At the mouth of a cassette conveyor a steel gate, 60 mm wide and 8 thick, rises 25 mm to stop a 75 kg load, and this piece guides it and takes the push of 1.5 kN. It sits between two blocks 131 mm apart, held by two M6 screws at each end; from the gate's middle plane and the screws' height, these lie 1 and 19 mm ahead, the raised gate is pushed forward 36.5 mm above, a cover lies 18 above, and an actuator stands 31 ahead, its body 26 mm thick and reaching 33 to the left of the middle, its ears 58 wide. Two rubber buffers on the gate's rear, 20 mm across, 20 long and 16 either side of the middle, sink to 11.5 above the screws when it is lowered; 600 a year.

The raised gate is a lever: pushed 22.5 mm above the guide's top, it presses forward on the upper edge and backward on the lower one. I make the guide 25 mm high, so the upper edge takes 1.5 × 47.5/25 = 2.85 kN.

It is a 131 × 45 bar of 6061, sawn, then milled from both faces and left bare. The gate runs in a 9 mm slot. A notch 74 wide ahead of it holds the actuator and leaves a wall 8.5 mm thick, which sees about 104 N/mm² as a simple beam.

From the top, a pocket 56 wide and 14 deep, open to the rear, takes the lowered buffers with 1.5 mm below them. The guide's top stays 4 mm under the cover. Each end is tapped M6, 20 mm deep, and the holes stop short of slot and notch.

CAD program (build123d, mm):

```python
"""Gate guide. A bar between the two nose blocks; the nose bolts go into its ends.
x points ahead, with the gate's middle plane at x = 596; z = 0 is the screws' height."""

from build123d import *

BELT_Y = 118
BEAM_W = 25
BEAM_X = (-560, 625)
BEAM_IN = BELT_Y - BEAM_W / 2
BLOCK = 40
NOSE_BOLTS = (597, 615)
GATE_X = 596
GATE = 8
GATE_W = 60
ACTUATOR_X = 627
GATE_GUIDE_X, GATE_GUIDE_Z, GATE_SLOT, GATE_NOTCH = 580, (-11, 14), 9, (609, 37)  # the guide takes the load's push; the gate floats on the actuator's rod
GATE_POCKET_Z = 0
Y = Vector(0, 1, 0)
Z = Vector(0, 0, 1)
THREAD = {3: 0.5, 4: 0.7, 5: 0.8, 6: 1, 8: 1.25, 10: 1.5}
LOW = (Align.CENTER, Align.CENTER, Align.MIN)


def level(z):
    """Sketch plane in x and y."""
    return Plane.XY.offset(z)


def block(x0, x1, y0, y1, z0, z1, mode=Mode.ADD):
    """A box between its limits."""
    with Locations(((x0 + x1) / 2, (y0 + y1) / 2, (z0 + z1) / 2)):
        Box(abs(x1 - x0), abs(y1 - y0), abs(z1 - z0), mode=mode)


def bore(d, spots, way, depth, mode=Mode.SUBTRACT):
    """Round holes from each spot along way."""
    with Locations(*[Plane(spot, z_dir=way) for spot in spots]):
        Cylinder(d / 2, depth, align=LOW, mode=mode)


def blind_tap(d, spots, way, depth):
    """Tapped holes, drilled three pitches deeper than their thread."""
    bore(d, spots, way, depth)
    bore(d - THREAD[d], spots, way, depth + 3 * THREAD[d])


def outline(points, radii=()):
    """A polygon; a point's radius, if it has one, rounds that corner."""
    corners = [Vector(*p) for p in points]
    if sum(a.cross(b).Z for a, b in zip(corners, corners[1:] + corners[:1])) < 0:
        corners, radii = corners[::-1], radii[::-1]
    with BuildSketch() as face:
        Polygon(*corners, align=None)
        for corner, r in zip(corners, radii):
            if r:
                fillet(face.vertices().sort_by_distance(corner)[0], r)
    return face.sketch


def slab(plane, face, way, length, mode=Mode.ADD):
    """Adds or cuts an outline, drawn on plane, over length."""
    extrude(plane * face, amount=length, dir=way, mode=mode)


def rounded(u0, u1, v0, v1, r):
    return outline([(u0, v0), (u1, v0), (u1, v1), (u0, v1)], [r] * 4)


def slot(u, v, length, width, angle=0):
    with BuildSketch() as face:
        with Locations((u, v)):
            SlotOverall(length, width, rotation=angle)
    return face.sketch


GATE_GUIDE_Y = BEAM_IN - BLOCK


def gate_notch():
    """Room for the actuator."""
    x, half = GATE_NOTCH
    return rounded(x, ACTUATOR_X + 8, -half, half, 6)


def gate_slot():
    return slot(GATE_X, 0, GATE_W + GATE_SLOT, GATE_SLOT, 90)


def gate_pocket():
    """Room for the buffers."""
    return rounded(GATE_GUIDE_X - 8, GATE_X + GATE / 2, -GATE_W / 2 + 2, GATE_W / 2 - 2, 6)


z0, z1 = GATE_GUIDE_Z
with BuildPart() as guide:
    block(GATE_GUIDE_X, BEAM_X[1], -GATE_GUIDE_Y, GATE_GUIDE_Y, z0, z1)
    slab(level(z0), gate_slot(), Z, z1 - z0, Mode.SUBTRACT)
    slab(level(z1), gate_pocket(), -Z, z1 - GATE_POCKET_Z, Mode.SUBTRACT)
    slab(level(z0), gate_notch(), Z, z1 - z0, Mode.SUBTRACT)
    for s in (-1, 1):
        blind_tap(6, [(x, s * GATE_GUIDE_Y, 0) for x in NOSE_BOLTS], -Y * s, 20)

result = guide.part
```
